A swinging latch on a server rail turns through 4.5° on two fixed pivots, one at each side. Each pivot is held in a sheet ear 1.2 mm thick with a 3.1 mm hole, and carries a latch arm 1.2 mm thick with a 4.15 mm hole on the ear's outer face. The arm must stay free after fitting and must not come off. From that outer face there are 3.07 mm to the limit of the rack unit; the inner side is open as far as the other ear, 35.9 mm away. A pull on the rail puts about 30 N across each pivot, and a return spring adds some 10 N. The air is dry, and the line uses 400,000 pivots a year.

Setting a plain rivet would clamp the arm, so this one has a shoulder. The shoulder is 4.0 mm in diameter and 1.5 mm long, and it stands on the ear. The 1.2 mm arm keeps 0.3 mm of end play, because the shoulder and not the arm takes the setting force. Too hard a set would still swell the soft shoulder in the arm's hole, or sink its 0.45 mm ledge into the ear. An orbital riveting head does not fit between the ears, so the tails are pressed on an anvil held there. The solid tail drawn here is too stiff for that: spread to 4.5 mm, its 15.9 mm² at some 500 MPa takes about 8 kN. That puts 630 MPa on the shoulder's 12.6 mm², and the shoulder would yield. The tail must therefore get a hole 2 mm wide, which ends level with the ear's inner face and leaves the section in the ear whole. A hollow tail curls over at about a quarter of the force, some 2 kN, which puts 160 MPa on the shoulder, and the press stops at a set height.

The tail is 3.0 mm, for the 3.1 mm hole, and is spread to 4.5 mm inside the ear. At 40 N its 7.1 mm² section sees under 6 MPa in shear, so soft C10C steel is strong enough, and it upsets without cracking. The head is 6.4 mm wide, well over the 4.15 mm hole, and 1 mm thick. Shoulder and head together stand 2.5 mm off the ear, inside the 3.07 mm allowed. Cold heading forms it without cutting, which suits 400,000 a year, and barrel zinc protects it.

The model, in CadQuery:

```python
"""Pivot rivet. Its shoulder stands on the ear, z = 0, and leaves the arm free."""

import cadquery as cq

T = 1.2
PLAY = 0.15
PIVOT_D = 4
PIVOT_TAIL = 3

shank, arm, head, tail = PIVOT_TAIL / 2, T + 2 * PLAY, 0.8 * PIVOT_D, -T - 0.9

result = (
    cq.Workplane("XY", origin=(0, 0, tail))
    .circle(1.5 * shank).extrude(-T - tail)
    .faces(">Z").workplane().circle(shank).extrude(T)
    .faces(">Z").workplane().circle(PIVOT_D / 2).extrude(arm)
    .faces(">Z").workplane().circle(head).extrude(1)
    .faces("<Z or >Z").edges().fillet(0.3)
)
```
